A carrier for the electronics in the rear of a patrol robot. Datum: x from the centreline, y rearward from midway between the axles.

- It rests on two 10 mm cross plates, centred at y = 68.3 and 156.7, with M5 threads at x = ±165. The second may stand 1 mm off either way. The first rises past the carrier between x = ±105.
- It carries a computer (128 × 100 mm), a converter and a network switch (80 × 42 each), a fuse block (80 × 24), a circuit board (136 × 92) and a battery socket (88 × 24): 1.4 kg in all, at up to 3 g.
- The socket must be in reach from a door in the rear wall; its plug is pushed down with 60 N.
- Two battery straps end at x = ±128, y = 85.
- The battery stands in front of the first plate and rises past the carrier, to x = ±145 and y = 60.5. To be changed, it is slid 12 mm toward +x and lowered; on its way the floor's opening lets it reach x = 160 and y = 62.5.
- Two 7 mm motor cables come up at x = 0, y = 112.5.
- Inside walls: x = ±187, y = 277, corners bevelled by 54 mm.
- 120 a year.

Everything here is light and flat-bottomed, so a plain plate is enough. It is cut from 4 mm 5052 and left unfolded. That thickness gives an M4 thread more than five turns, so units, straps and board standoffs screw straight into the tray, with no nuts to hold underneath.

The front edge stops at y = 74.3, just behind the rising cross plate. Only two ears at the sides, beyond x = 150, reach forward to that plate's screws. They end flush with the plate's front, at y = 63.3, which clears the battery by at least 0.8 mm when that is changed; 2 mm longer, the one at +x would stand up to 1.2 mm in its way. That leaves 2.25 mm of metal in front of the screw holes. The rear pair of screw holes is slotted by 1 mm each way, to follow the second cross plate.

A tongue 116 mm wide runs back to y = 262 and brings the battery socket close to the door. Pushing the plug in with 60 N, some 85 mm behind the last support, makes 5 N m. Even if only the tongue's width carried it, that would be about 17 MPa.

A 30 mm hole takes a grommet for the motor cables.

CAD program (build123d, mm):

```python
"""Rear tray."""

from math import hypot
from build123d import *

AXLE_Y = 112.5  # half the wheelbase
HOUSING_W = 69
BEAM_T = 4
BEAM_PLAY = 0.7
BEAM_Y = HOUSING_W / 2 + BEAM_PLAY + BEAM_T
BUSH_FLANGE = 3
ROCKER_PLAY = 0.3
BUFFER_X = 140
MEMBER_T = 10
TRAY_Z = 165
TRAY_T = 4
TRAY_X = 180
TRAY_END = 235
FRONT_BAY, REAR_BAY = BEAM_Y + BUSH_FLANGE + ROCKER_PLAY + MEMBER_T / 2, BEAM_Y + MEMBER_T / 2  # from an axle to the middle of its cross members
MEMBER_Y = (-AXLE_Y - FRONT_BAY, -AXLE_Y + FRONT_BAY, AXLE_Y - REAR_BAY, AXLE_Y + REAR_BAY)
TRAY_SCREW_X = 165
MEMBER_FLOAT = 1  # each way, in slots: the second cross plate may stand so far off
WING_X, WING_END = 58, 262  # of the rear tray, for the battery's socket
BATTERY_Y = 3
STRAP_X = 128
STRAP_W = 22
STRAP_SCREW_Y = 82
TRAY_GROMMET = 30
UNITS = {  # bought electronics: size, and the places on the trays
    "Motor driver": ((84, 58, 26), [(x, -184, 90) for x in (-93, -31, 31, 93)]),
    "Breaker block": ((80, 28, 30), [(-142, -184, 90)]),
    "Contactor": ((40, 44, 52), [(-90, -103, 0)]),
    "Precharge resistor": ((36, 16, 14), [(-40, -102, 90)]),
    "Safety relay": ((66, 44, 48), [(72, -103, 0)]),
    "Computer": ((128, 100, 42), [(-88, 182, 0)]),
    "Fuse block": ((80, 24, 28), [(7, 183, 90)]),
    "Battery socket": ((88, 24, 18), [(0, 248, 0)]),
    "Converter": ((80, 42, 28), [(-68, 102, 0)]),
    "Network switch": ((80, 42, 24), [(68, 102, 0)]),
}
EAR = 10
BASE_BOARD, BASE_BOARD_AT = (136, 92), (90, 182)
CLEAR = {2: 2.4, 2.5: 2.9, 3: 3.4, 4: 4.5, 5: 5.5, 6: 6.6, 8: 9}
DOWN = (Align.CENTER, Align.CENTER, Align.MAX)


def on(place, points):
    return [place * Pos(*point) for point in points]


def square(x, y):
    return [(i * x, j * y) for i in (-1, 1) for j in (-1, 1)]


def drill(places, d, depth):
    with Locations(*places):
        Cylinder(d / 2, depth, align=DOWN, mode=Mode.SUBTRACT)


def pierce(places, d, thickness):
    """A hole through sheet."""
    drill([place * Pos(0, 0, 0.5) for place in places], d, thickness + 1)


def keyseat(place, length, width, depth):
    with BuildSketch(Plane(place)) as slot:
        SlotOverall(length, width)
    extrude(slot.sketch, amount=-depth, mode=Mode.SUBTRACT)


def float_slots(places, d, thickness):
    """Screw holes in sheet, drawn out along y."""
    for place in places:
        keyseat(place * Rot(0, 0, 90), CLEAR[d] + 2 * MEMBER_FLOAT, CLEAR[d], thickness)


def outline(points, plane=Plane.XY):
    """A polygon; a third number rounds that corner."""
    with BuildSketch(plane) as sketch:
        turn = sum(a[0] * b[1] - a[1] * b[0] for a, b in zip(points, [*points[1:], points[0]]))
        Polygon(*[p[:2] for p in (points if turn > 0 else points[::-1])], align=None)
        for radius in {p[2] for p in points if len(p) > 2 and p[2]}:
            fillet([v for v in sketch.vertices() if any(p[2:] == (radius,) and hypot(v.X - p[0], v.Y - p[1]) < 1e-4 for p in points)], radius)
    return sketch.sketch


def unit_places(name):
    return [Pos(x, y, TRAY_Z + TRAY_T) * Rot(0, 0, turn) for x, y, turn in UNITS[name][1]]


def ears(size):
    return [(side * (size[0] + EAR) / 2, 0) for side in (-1, 1)]


def board_holes(size):
    return square(size[0] / 2 - 5, size[1] / 2 - 5)


def members(end):
    """Where an axle's inner and outer cross member stand."""
    return MEMBER_Y[2:] if end > 0 else MEMBER_Y[1::-1]


def tray_screws(end):
    return [Pos(x, y, TRAY_Z + TRAY_T) for y in members(end) for x in (-TRAY_SCREW_X, TRAY_SCREW_X)]


def strap_screws(end):
    return [Pos(x, BATTERY_Y + end * STRAP_SCREW_Y, TRAY_Z + TRAY_T) for x in (-STRAP_X, STRAP_X)]


end = 1

inner = abs(members(end)[0])
clear, ear = inner + MEMBER_T / 2 + 1, inner - MEMBER_T / 2  # the ears end flush with the cross plate, as the battery passes there
side = [(STRAP_X + STRAP_W, clear, 2), (STRAP_X + STRAP_W, ear, 2), (TRAY_X, ear, 2), (TRAY_X, TRAY_END - 12, 4), (TRAY_X - 12, TRAY_END, 4)]
if end > 0:
    side += [(WING_X, TRAY_END, 4), (WING_X, WING_END, 4)]
top = Pos(0, 0, TRAY_Z + TRAY_T)
with BuildPart() as tray:
    extrude(outline([(x, end * y, r) for x, y, r in side] + [(-x, end * y, r) for x, y, r in side[::-1]], Plane.XY.offset(TRAY_Z)), amount=TRAY_T)
    pierce(tray_screws(end)[:2], CLEAR[5], TRAY_T)
    float_slots(tray_screws(end)[2:], 5, TRAY_T)
    pierce(strap_screws(end), 4, TRAY_T)
    pierce(on(top, [(0, end * AXLE_Y)]), TRAY_GROMMET, TRAY_T)
    for name, (size, _) in UNITS.items():
        for place in unit_places(name):
            if place.position.Y * end > 0:
                pierce(on(place, ears(size)), 4, TRAY_T)
    if end > 0:
        pierce(on(top * Pos(*BASE_BOARD_AT), board_holes(BASE_BOARD)), 3, TRAY_T)
    else:
        pierce(on(top, [(-BUFFER_X, -AXLE_Y), (BUFFER_X, -AXLE_Y)]), CLEAR[6], TRAY_T)

result = tray.part
```
